- Guides a servo's lead out through the case wall, grips it, keeps it from kinking and closes the opening against dust.
- Datum: the wall's outer face, on the lead's middle line; x outward.
- Lead: three round cores of 1.3 mm side by side, 3.9 × 1.3 mm, threaded through before soldering.
- Wall: 1 mm thick. The opening is a notch 5.3 mm wide, open downward; the part is pushed in from below. A cover then closes it to a height of 2.5 mm.
- Inside, a circuit board starts 3.2 mm behind the datum, and screw posts leave 6.5 mm of width.
- The servo is tilted into a tight tray opening, so whatever stands outside must bend.
- Tugs on the lead, vibration, damp. 30,000 a year.

It has to bend, seal and grip, so it is a soft TPE, injection moulded round a flat core.

A neck of 5.3 × 2.7 mm fills the notch. When the cover closes the opening to 2.5 mm, it squeezes the neck by 0.2 mm onto the lead. The neck is 1.1 mm long for the 1 mm wall. A flange inside, 6.2 × 3.6 × 0.8 mm, and the wider root outside keep the part from sliding either way.

The slot for the lead is tapered. At the inner end it is 3.7 × 1.1 mm, 0.2 mm smaller than the lead each way, and grips. At the tip it is 4.1 × 1.5 mm, so the lead threads in easily and the core draws out that way.

Outside, the boot runs 8.3 mm and thins from 6.6 × 3.1 to 5.3 × 2.7 mm. It gets more flexible toward the tip, which spreads the lead's bend instead of leaving it at the wall.

CAD program (CadQuery, mm):

```python
"""Strain relief."""

import cadquery as cq

EDGE_R = 0.5
WALL = 1
PLAY = 0.1
CORE_D = 1.3
BOOT_L, BOOT_ROOT, BOOT_TIP, BOOT_R = 8.3, (6.6, 3.1), (5.3, 2.7), 1.1
BOOT_NECK, BOOT_FLANGE, BOOT_FLANGE_T = (5.3, 2.7), (6.2, 3.6), 0.8
BOOT_SQUEEZE = 0.2  # on the lead, and again by the bottom cover
BOOT_SLOT = (3 * CORE_D - BOOT_SQUEEZE, CORE_D - BOOT_SQUEEZE)
BOOT_MOUTH = (3 * CORE_D + 2 * PLAY, CORE_D + 2 * PLAY)  # the slot widens toward the tip, where the lead is threaded in
BOOT_GROOVE = WALL + PLAY
BOOT_BACK = BOOT_GROOVE + BOOT_FLANGE_T


def boot_slot():
    """The lead's way through the strain relief, which narrows until it grips at the neck."""
    return (
        cq.Workplane("YZ", origin=(-BOOT_BACK, 0, 0))
        .slot2D(*BOOT_SLOT)
        .workplane(offset=BOOT_BACK + BOOT_L)
        .slot2D(*BOOT_MOUTH)
        .loft(ruled=True)
    )


root = cq.Sketch().rect(*BOOT_ROOT).vertices().fillet(BOOT_R).reset()
tip = cq.Sketch().rect(*BOOT_TIP).vertices().fillet(BOOT_R).reset()
boot = (
    cq.Workplane("YZ")
    .placeSketch(root, tip.moved(cq.Location(cq.Vector(0, 0, BOOT_L))))
    .loft(ruled=True)
)

# neck and inner flange
neck = cq.Workplane("YZ", origin=(-BOOT_GROOVE, 0, 0)).rect(*BOOT_NECK).extrude(BOOT_GROOVE)
flange = (
    cq.Workplane("YZ", origin=(-BOOT_BACK, 0, 0))
    .rect(*BOOT_FLANGE)
    .extrude(BOOT_FLANGE_T)
    .edges("|X")
    .fillet(EDGE_R)
)

result = boot.union(neck).union(flange).cut(boot_slot())
```
